This end plate carries a 34 kg servo motor on a robot's reducer and holds the shaft's front bearing. Measured from the mounting face, the reducer takes a 114.3 h7 pilot up to 4 mm high and four M12 bolts on a 200 mm circle, inside a 180 mm square. The motor's frame begins 20 mm behind the face, with a 158 mm bore to centre in and M8 threads, one of them 77 mm left of the axis and 43 mm above it as seen from the reducer, repeated each quarter turn. A steel bearing sleeve, 88.1 mm outside, sits 9 to 26.8 mm behind the face, and a 52 × 7 mm lip seal reaches from 3 mm behind to 4 mm in front. The bearing in the sleeve is 80 mm outside and ends 27 mm behind the face; the shaft's circlip turns just in front of it, about 50 mm across. Three M4 screws on a 98 mm circle, entered from the front, draw up the bearing's retainer; their holes lead inside, so each head sits on a bonded sealing washer, 7 mm wide and 1 mm thick. The pinion loads it with 1,800 N across and 600 N along; torque peaks at 88 N m. It must keep out water jets. 4,000 a year.

The plate needs thick bolt corners, a stiff bearing hub and a light web between them, so I cast it in A356 in a gravity die and turn the seats. Twelve cored pockets in each face leave ribs of about 4 mm round the hub.

The sleeve's bore is 88 mm, for 0.1 mm of shrink, and ends at a shoulder 9 mm behind the face that takes the forward thrust. The rear spigot is 157.94 mm, 7 mm long, with a groove that leaves 1.5 mm to the frame's bore: a 2 mm O-ring is squeezed by 25%.

The corners are sunk from behind and spot-faced, so each M12 bolt clamps 16.5 mm on a flat seat. The M8 heads lie in 9 mm counterbores and stay below the mounting face. A groove 0.6 mm deep round the pilot's foot lets the reducer seat fully.

CAD program (build123d, mm):

```python
"""Flange."""

import math
from functools import cache
from build123d import *

DRAFT, CORE_DRAFT = 1, 2  # on outer and on cored faces of the die castings
HEAVY_STOCK = 1.2
LEAD_IN = 0.5
SPIGOT_PLAY = 0.06  # off the spigot's diameter
CLEAR = {3: 3.4, 4: 4.5, 5: 5.5, 6: 6.6, 8: 9}
FLANGE_W, FLANGE_R, FLANGE_T = 180, 28, 20
PILOT_D, PILOT_H = 114.3, 4  # mates with the 180 mm servo flange: pilot 114.3 h7
RELIEF_W, RELIEF_DEPTH = 3.175, 0.6  # the groove round the pilot's foot, as wide as its end mill
MOUNT_PCD, MOUNT_D, MOUNT_LEAD = 200, 13.5, 15  # four M12 bolts, and the cored depth of their holes
CORNER_SINK, CORNER_SLOPE, SPOT_D, SPOT_AT = 2.5, 30, 26, -16.5  # the corners are sunk from behind, and spot-faced for the bolts
TIE = (-77, 43)  # one of the four M8 screws into the frame, which stand like a pinwheel
TIE_SINK_D, TIE_SINK = 14, 9
SPIGOT_H, SPIGOT_IN_D = 7, 149
O_GROOVE_W = 2.8
O_GROOVE_DEPTH = 1.5
O_GROOVE_FROM = 2
SEAL_D = 52
SEAL_AT = -3
THROAT_D, CLIP_ROOM_D, CLIP_ROOM_AT = 44, 70, -6
FRONT_HUB_D, HUB_BOSS_D = 100, 13
FRONT_SLEEVE_D, NIP = 88, 0.2  # the bearing stands NIP proud of its steel sleeve and the hub, so that the retainer clamps it
POCKETS, POCKET_RIB = 12, 4  # cored pockets in both faces
PILOT_POCKET_R, PILOT_POCKET_AT = (31, 52), -1
BACK_POCKET_AT = -6.5
RETAINER_PCD, RETAINER_SINK_D, RETAINER_SINK_AT = 98, 9.5, -2.5
NOTCH, NOTCH_BEVEL = 54, 11  # the frame's corners are notched, to leave room for the mounting bolts
FRONT_BORE = 158
FRONT_BEARING, FRONT_BEARING_AT = (40, 80, 18), -27  # 6208
CLIP_AT = FRONT_BEARING_AT + FRONT_BEARING[2]
FRONT_HUB_END = FRONT_BEARING_AT + NIP


def turn(point, angle):
    a = math.radians(angle)
    return (point[0] * math.cos(a) - point[1] * math.sin(a), point[0] * math.sin(a) + point[1] * math.cos(a), *point[2:])


def circle_of(d, angles):
    return [turn((d / 2, 0), a) for a in angles]


def lean(height, angle=DRAFT):
    return height * math.tan(math.radians(angle))


def outline(points, plane=Plane.XY):
    """A closed outline through corners (x, y) or (x, y, radius)."""
    with BuildSketch(plane) as sketch:
        with BuildLine():
            Polyline(*[p[:2] for p in points], close=True)
        make_face()
        for radius in {p[2] for p in points if len(p) > 2}:
            wanted = [p[:2] for p in points if len(p) > 2 and p[2] == radius]
            fillet([v for v in sketch.vertices() if any(math.dist((v.X, v.Y), p) < 1e-4 for p in wanted)], radius)
    return sketch.sketch


def profile(points):
    """A half section through corners (radius, z), to be revolved about z."""
    return outline(points, Plane.XZ)


def sector(inner, outer, angle, z):
    """One cored pocket between two ribs."""
    with BuildSketch(Plane.XY.offset(z)) as sketch:
        Circle(outer)
        Circle(inner, mode=Mode.SUBTRACT)
        apex = POCKET_RIB / 2 / math.sin(math.radians(angle / 2))
        Polygon((apex, 0), (apex + 100, -lean(100, angle / 2)), (apex + 100, lean(100, angle / 2)), align=None, mode=Mode.INTERSECT)
        fillet(sketch.vertices(), 2.5)
    return sketch.sketch


def ring(bore, d, height):
    with BuildPart() as part:
        with BuildSketch():
            Circle(d / 2)
            Circle(bore / 2, mode=Mode.SUBTRACT)
        extrude(amount=height)
    return part.part


TIE_POINTS = [turn(TIE, a) for a in range(0, 360, 90)]
MOUNT_POINTS = circle_of(MOUNT_PCD, range(45, 360, 90))
RETAINER_POINTS = circle_of(RETAINER_PCD, (30, 150, 270))
DOWN = (Align.CENTER, Align.CENTER, Align.MAX)


def spigot_cut(bore, way):
    """What is turned off round a spigot that stands on z = 0: its seat, O-ring groove and lead-in, and the joint face."""
    r, root, tip = (bore - SPIGOT_PLAY) / 2, bore / 2 - O_GROOVE_DEPTH, SPIGOT_H
    points = [(130, 0), (r, 0), (r, O_GROOVE_FROM), (root, O_GROOVE_FROM), (root, O_GROOVE_FROM + O_GROOVE_W), (r, O_GROOVE_FROM + O_GROOVE_W),
              (r, tip - 1), (r - 0.6, tip), (70, tip), (70, tip + 5), (130, tip + 5)]
    return [(x, way * z) for x, z in points]


@cache
def flange_casting():
    """z = 0 is the mounting face."""
    stock = HEAVY_STOCK
    back, spigot_end, top = -FLANGE_T - stock, -FLANGE_T - SPIGOT_H - stock, PILOT_H + stock
    spigot_r, pilot_r, bearing_r = FRONT_BORE / 2 + stock, PILOT_D / 2 + stock, FRONT_SLEEVE_D / 2 - stock
    shoulder = CLIP_AT - stock
    room_h = BACK_POCKET_AT - spigot_end
    with BuildPart() as part:
        with BuildSketch(Plane.XY.offset(stock)):
            RectangleRounded(FLANGE_W, FLANGE_W, FLANGE_R)
        extrude(amount=back - stock, taper=DRAFT)
        # the corners are sunk along the frame's notches
        corner = [(FLANGE_W, NOTCH), (FLANGE_W, FLANGE_W), (NOTCH, FLANGE_W), (NOTCH, NOTCH + NOTCH_BEVEL, 5), (NOTCH + NOTCH_BEVEL, NOTCH, 5)]
        for angle in range(0, 360, 90):
            extrude(outline([turn(p, angle) for p in corner], Plane.XY.offset(back)), stock + CORNER_SINK, taper=CORNER_SLOPE, mode=Mode.SUBTRACT)
        revolve(profile([(0, top), (pilot_r, top), (pilot_r + 0.3, stock), (spigot_r + 0.3, stock), (spigot_r + 0.3, back), (spigot_r, spigot_end), (0, spigot_end)]), Axis.Z)
        # the back is cored out round the bearing hub
        revolve(profile([(FRONT_HUB_D / 2, spigot_end), (SPIGOT_IN_D / 2, spigot_end), (SPIGOT_IN_D / 2 - lean(room_h, CORE_DRAFT), BACK_POCKET_AT, 3),
                         (FRONT_HUB_D / 2 + lean(room_h, CORE_DRAFT), BACK_POCKET_AT, 3)]), Axis.Z, mode=Mode.SUBTRACT)
        with BuildSketch(Plane.XY.offset(BACK_POCKET_AT + 1)):
            with PolarLocations((FRONT_HUB_D + SPIGOT_IN_D) / 4, POCKETS):
                Rectangle((SPIGOT_IN_D - FRONT_HUB_D) / 2 + 4, POCKET_RIB + 0.5)
        extrude(amount=-FLANGE_T - BACK_POCKET_AT - 1, taper=CORE_DRAFT)
        with Locations(*[(*p, BACK_POCKET_AT + 1) for p in RETAINER_POINTS]):
            Cone(HUB_BOSS_D / 2, HUB_BOSS_D / 2 + lean(room_h, CORE_DRAFT), BACK_POCKET_AT + 1 - spigot_end, align=DOWN)
        # cored bore
        revolve(profile([(0, top), (SEAL_D / 2 - stock, top), (SEAL_D / 2 - stock - 0.4, SEAL_AT + stock), (THROAT_D / 2 - stock, SEAL_AT + stock),
                         (THROAT_D / 2 - stock - 0.3, CLIP_ROOM_AT - stock), (CLIP_ROOM_D / 2 - stock - 0.2, CLIP_ROOM_AT - stock), (CLIP_ROOM_D / 2 - stock, shoulder),
                         (bearing_r - 0.5, shoulder), (bearing_r + 0.2, spigot_end), (0, spigot_end)]), Axis.Z, mode=Mode.SUBTRACT)
        # pockets in the pilot's face, shorter at the retainer's screws
        for k in range(POCKETS):
            outer = PILOT_POCKET_R[1] if k % 4 != 1 else RETAINER_PCD / 2 - RETAINER_SINK_D / 2 - 2.5
            extrude(sector(PILOT_POCKET_R[0], outer, 360 / POCKETS, top).rotate(Axis.Z, k * 360 / POCKETS), PILOT_POCKET_AT - top, taper=4, mode=Mode.SUBTRACT)
        # cored leads of the mounting holes and counterbores
        for points, d, depth in ((MOUNT_POINTS, MOUNT_D, MOUNT_LEAD), (TIE_POINTS, TIE_SINK_D, TIE_SINK)):
            with Locations(*[(*p, stock) for p in points]):
                Cone(d / 2 - 1 - lean(depth, CORE_DRAFT), d / 2 - 1, depth, align=DOWN, mode=Mode.SUBTRACT)
    return part.part


FLANGE_BORE = [(SEAL_D / 2 + LEAD_IN, PILOT_H), (SEAL_D / 2, PILOT_H - LEAD_IN), (SEAL_D / 2, SEAL_AT), (THROAT_D / 2, SEAL_AT), (THROAT_D / 2, CLIP_ROOM_AT),
               (CLIP_ROOM_D / 2, CLIP_ROOM_AT), (CLIP_ROOM_D / 2, CLIP_AT), (FRONT_SLEEVE_D / 2, CLIP_AT),
               (FRONT_SLEEVE_D / 2, FRONT_HUB_END + LEAD_IN), (FRONT_SLEEVE_D / 2 + LEAD_IN, FRONT_HUB_END)]

pilot_r = (PILOT_D - 0.02) / 2
with BuildPart() as part:
    add(flange_casting())
    revolve(profile([(130, 0), (pilot_r, 0), (pilot_r, PILOT_H - LEAD_IN), (pilot_r - LEAD_IN, PILOT_H), *FLANGE_BORE, (70, FRONT_HUB_END), (70, -40), (0, -40), (0, 10), (130, 10)]),
            Axis.Z, mode=Mode.SUBTRACT)
    revolve(profile([(r, z - FLANGE_T) for r, z in spigot_cut(FRONT_BORE, -1)]), Axis.Z, mode=Mode.SUBTRACT)
    with Locations((0, 0, -RELIEF_DEPTH)):
        add(ring(2 * pilot_r, 2 * (pilot_r + RELIEF_W), PILOT_H), mode=Mode.SUBTRACT)
    with Locations(*[(*p, SPOT_AT) for p in MOUNT_POINTS]):
        Cylinder(SPOT_D / 2, FLANGE_T, align=DOWN, mode=Mode.SUBTRACT)
    with Locations(*MOUNT_POINTS):
        Hole(MOUNT_D / 2)
    with Locations(*TIE_POINTS):
        CounterBoreHole(CLEAR[8] / 2, TIE_SINK_D / 2, TIE_SINK)
    with Locations(*[(*p, PILOT_H) for p in RETAINER_POINTS]):
        CounterBoreHole(CLEAR[4] / 2, RETAINER_SINK_D / 2, PILOT_H - RETAINER_SINK_AT)

result = part.part
```
